- Passes a thumb's press through a drone battery's end cover to a small switch. The battery has two, for power and charge level.
- Datum: the cover's outer face; depths run into the battery.
- The cover is 1.6 mm thick. Its window is an equilateral triangle, 17.1 mm along each side before its corners are rounded to 1.8 mm.
- The switch's plunger is on the triangle's centre, with its end at depth 4.8 mm and a stroke of 0.25 mm. A foam pad, 3 mm across and 1 mm thick, goes between button and plunger and should be squeezed to 0.7 mm.
- Fitted from inside, before the switch's board. Must not fall out or turn.
- Part of a lithium battery's housing, so it must resist flame.
- 40,000 a year.

Flame resistance and a good surface lead me to PC-ABS of V0 grade, injection moulded.

The visible part is a triangle 16.5 mm along its sides, about 0.2 mm clear of the window all round, so it slides freely and can't turn. Its face is flush with the cover. Behind the wall a flange stands out 0.8 mm further and 1 mm thick. It keeps the button in, and the pad's push holds it against the wall, so it doesn't rattle.

A stem, 3 mm across like the pad, ends at a depth of 4.1 mm. That leaves the 0.7 mm asked for, and the pad takes up the tolerances of cover, board and switch. A rigid stem set to touch a 0.25 mm stroke would either hold the switch down or miss it. A dimple 2 mm wide and 0.3 mm deep marks the middle of the face.

CAD program (build123d, mm):

```python
"""Battery button. Its origin is in its face; z points into the battery."""

import math
from build123d import *

WALL = 1.6
DRAFT = 1
CAP_ROWS = [  # the cover's sections: the drone's x, which runs the way of the button's z; half width at top and bottom, bottom, top, corner radii at top and bottom
    (-55.5, 41.6, 36.6, 99.8, 145.6, 6, 18),
    (-61.5, 40.4, 35.9, 100.1, 145.3, 6.4, 17.5),
    (-66.5, 39, 35, 100.6, 144.9, 6.8, 16.5),
    (-70.3, 37.4, 33.8, 101.8, 144.2, 7, 15.2),
    (-72.7, 35.6, 32.2, 104, 142.8, 6.5, 13.4),
    (-73.7, 33.2, 29.8, 107, 140.6, 5.5, 11.2),
]
CAP_FACE = CAP_ROWS[-1][0]
BUTTON_R = 9.5
GAUGE_X = -67.4
SWITCH_HIGH = 1.5
BUTTON_PAD, BUTTON_GAP = (3, 1), 0.7  # foam in the gap between stem and switch takes up their tolerances


def lean(height, angle=DRAFT):
    return abs(height) * math.tan(math.radians(angle))


def polar(r, angle):
    return r * math.cos(math.radians(angle)), r * math.sin(math.radians(angle))


def post(at, root, tip, d, angle=DRAFT / 2, plane=Plane.XY):
    """A boss or a core pin along z, d across at its tip."""
    foot, high = Plane((*at, root), z_dir=(0, 0, 1 if tip > root else -1)), abs(tip - root)
    return plane * (Solid.make_cone(d / 2 + lean(high, angle), d / 2, high, foot) if angle else Solid.make_cylinder(d / 2, high, foot))


def drafted(sketch, root, tip, angle=DRAFT, plane=Plane.XY):
    """A sketch that lies at the height root, drawn to the height tip; it narrows on the way."""
    way = (0, 0, 1 if tip > root else -1)
    with BuildPart() as prism:
        extrude(Pos(0, 0, root) * sketch, amount=abs(tip - root), dir=way)
        if angle:
            draft([face for face in prism.faces() if abs(face.normal_at().Z) < 0.5], Plane((0, 0, root), z_dir=way), angle)
    return plane * prism.part


def outline(points, corner=0.0, grow=0.0):
    with BuildSketch() as shape:
        Polygon(*points, align=None)
        if grow:
            offset(amount=grow, kind=Kind.INTERSECTION)
        if corner:
            fillet(shape.vertices(), corner + grow)
    return shape.sketch


def button_outline(grow=0.0):
    """A triangle with a corner toward -x, about the button's own centre."""
    return outline([polar(BUTTON_R, angle) for angle in (180, 300, 60)], 1.6, grow)


stem = GAUGE_X - SWITCH_HIGH - BUTTON_GAP - CAP_FACE
with BuildPart() as button:
    add(drafted(button_outline(), WALL + 0.1, 0))
    add(drafted(button_outline(0.8), WALL + 0.02, WALL + 1))
    add(post((0, 0), WALL, stem, BUTTON_PAD[0]))
    add(post((0, 0), -1, 0.3, 2), mode=Mode.SUBTRACT)

result = button.part
```
